This is the removable rear wall of a mower's electrical box, with the operator's switches on it. It also lets out the cooling air.

It closes an opening of 817 × 189 mm and rests on a foam seal round its edge. Six M4 screws hold it: two rows 158 mm apart, three in a row at 340 mm pitch, centred. The clear window behind is 793 × 165 mm, but for six ears of 9 mm radius that reach into it and carry the screws' threads.

It carries an emergency stop (22.3 mm hole, 64 mm disc), a start button (22.3 mm), a charging socket (28.3 mm), a rocker switch (22 × 30 mm) and a voltmeter (56 × 28 mm). The last two snap in. A fan at the left end of the box blows in; about 40 m³/h should leave through this wall, and rain must not come in the same way. 300 a year.

The panel is flat, full of holes and needs raised air outlets. A turret punch cuts the holes and forms the outlets on one machine. The sheet is 1.5 mm DC01, powder coated, 814 × 186 mm, which leaves 1.5 mm all round in the opening.

The switches share the right half, with the emergency stop nearest the middle. The left half has ten louvres in two columns of five, each 82 × 11 mm and raised 5 mm. They open only along the lower edge, so rain runs off over them. Each has about 2.6 cm² free, 26 cm² in all, and 40 m³/h leaves at roughly 4 m/s.

The six screw holes are 4.5 mm. Everything lies within the clear window, so no switch or louvre fouls the seal.

The model, in CadQuery:

```python
"""Control panel, seen from outside: x to the right from its middle, y up from the ground (its middle is at y = 481), z outward from its inner face."""

import cadquery as cq

SKIN = 1.5
CLEAR = {3: 3.4, 4: 4.5, 5: 5.5, 6: 6.6, 8: 9, 10: 11, 12: 13}
RAIL_TOP = 360
BOX_TOP = 602
BOX_Z = (RAIL_TOP + BOX_TOP) / 2
PANEL_W = 814
PANEL_H = 186
PANEL_SCREWS = (340, 158)
LOUVRE_Y, LOUVRE_Z, LOUVRE_ROWS, LOUVRE_PITCH, LOUVRE = (-194, -77), 480, 5, 21.5, (82, 11, 5)
STOP_AT, ROCKER_AT, METER_AT, BUTTON_AT, SOCKET_AT = (74, 518), (178, 517), (304, 517), (168, 445), (288, 445)
STOP_HOLE, ROCKER_CUT, METER_CUT, BUTTON_HOLE, SOCKET_HOLE = 22.3, (22, 30), (56, 28), 22.3, 28.3

LOUVRES = [(y, LOUVRE_Z + (row - (LOUVRE_ROWS - 1) / 2) * LOUVRE_PITCH) for y in LOUVRE_Y for row in range(LOUVRE_ROWS)]
PANEL_HOLES = [(k * PANEL_SCREWS[0], BOX_Z + s * PANEL_SCREWS[1] / 2) for s in (-1, 1) for k in (-1, 0, 1)]

length, w, h = LOUVRE
# a louvre's hood: open along its lower edge, falling to the other three
hood = cq.Workplane("XZ").wedge(length, h, w, h, w - 0.02, length - h, w, centered=(True, False, True)).val()
hoods = cq.Workplane("XY").pushPoints(LOUVRES).eachpoint(lambda loc: hood.moved(loc))

panel = (
    cq.Workplane("XY")
    .moveTo(0, BOX_Z)
    .rect(PANEL_W, PANEL_H)
    .pushPoints(PANEL_HOLES)
    .circle(CLEAR[4] / 2)
    .pushPoints([STOP_AT])
    .circle(STOP_HOLE / 2)
    .pushPoints([BUTTON_AT])
    .circle(BUTTON_HOLE / 2)
    .pushPoints([SOCKET_AT])
    .circle(SOCKET_HOLE / 2)
    .pushPoints([ROCKER_AT])
    .rect(*ROCKER_CUT)
    .pushPoints([METER_AT])
    .rect(*METER_CUT)
    .extrude(SKIN)
)

result = panel.union(hoods.translate((0, 0, SKIN))).cut(hoods)
```
